An open door of our air shower folds back until its mid rail hits a rubber buffer. If someone leans on the door, the buffer pushes with 830 N on a spot 113 mm from the rail's hinge end, at mid width of the outer face. The rail is 304 tube, 100 x 40 with a 1.2 wall, and would dent. Design a reinforcement inside it.

The tube's inside is 97.6 x 37.6 and open at the end until the leaf is welded. Its outer face is polished and must show no marks; the two narrow edges get covered by glazing. Tapping screws poke 4 mm in through those edges, 114 from the hinge end and 7.5 behind the outer face. The next obstacle is a handle fixing 270 from the end. Each cabin has two doors, which makes 600 a year.

The push has to get from the middle of a thin face to the tube's two edges. A channel does that: its web lies against the outer face from inside, and its flanges stand along the edges, where plug welds will be hidden by the glazing.

It is 97.2 wide, 0.2 clear on each side, so it slides in from the open end. The flanges are 28 high, which leaves room for welds well behind the screws. At 160 long it reaches about 50 past the buffer's spot.

The web is 3 mm. As a beam 94 wide with 830 N in the middle it sees 19.5 N m. A strip as broad as it is wide has 94 x 3²/6 = 141 mm³, so the stress is about 140 MPa, against a yield near 230. That is an estimate, to be tested.

The screws fall right at the folds, so each fold has a gap 6 long, cut 12 into web and flange. The material is 304, to weld cleanly to the rail.

The part in FreeCAD (millimetres):

```python
"""Rail backing. Wedged against the mid rail's outer face and plug welded under the glazing channels; its folds are cut away for the beads' screws.
z runs along the rail from its middle, with the rail's hinge end at z = -294; y runs inward from the web's face, which lies 1.2 behind the rail's outer face."""

import FreeCAD as App
import Part
from FreeCAD import Vector

T = 1.2
T_BAR = 3
SEAM = 0.2  # root gap of welded butts
LEAF_WIDTH = 688
STILE = 50
MID_RAIL = 100
LIGHT_WIDTH = LEAF_WIDTH - 2 * STILE  # each of a leaf's two openings
SHORT_BEAD_SCREWS = (-180, 180)
RAIL_BACKING = (160, MID_RAIL - 2 * (T + SEAM), 28)
SCREW_RELIEF = 12
RAIL_BACKING_Z = 2 * T - LIGHT_WIDTH / 2


def trough(width, height, t, zs):
    """A sheet folded up at both sides, between two z. Each inside radius is t."""
    outer = round_bottom(block(about(width), (0, height), zs), 0, 2 * t, zs)
    inner = round_bottom(block(about(width - 2 * t), (t, height + t), zs), t, t, zs)
    return outer.cut(inner)


def round_bottom(box, y, r, zs):
    """Fillets the two edges along z at the box's low side, y."""
    middle = sum(zs) / 2
    edges = [e for e in box.Edges
             if abs(e.CenterOfMass.y - y) < 1e-4 and abs(e.CenterOfMass.z - middle) < 1e-4]
    return box.makeFillet(r, edges)


def about(size, centre=0):
    return centre - size / 2, centre + size / 2


def block(xs, ys, zs):
    """A box between two x, two y and two z."""
    size = [abs(b - a) for a, b in (xs, ys, zs)]
    return Part.makeBox(*size, Vector(min(xs), min(ys), min(zs)))


length, width, height = RAIL_BACKING
part = trough(width, height, T_BAR, (RAIL_BACKING_Z, RAIL_BACKING_Z + length))
for x in about(width):
    part = part.cut(block(about(2 * SCREW_RELIEF, x), (0, SCREW_RELIEF), about(SCREW_RELIEF / 2, SHORT_BEAD_SCREWS[0])))

result = part
Part.show(result)
```
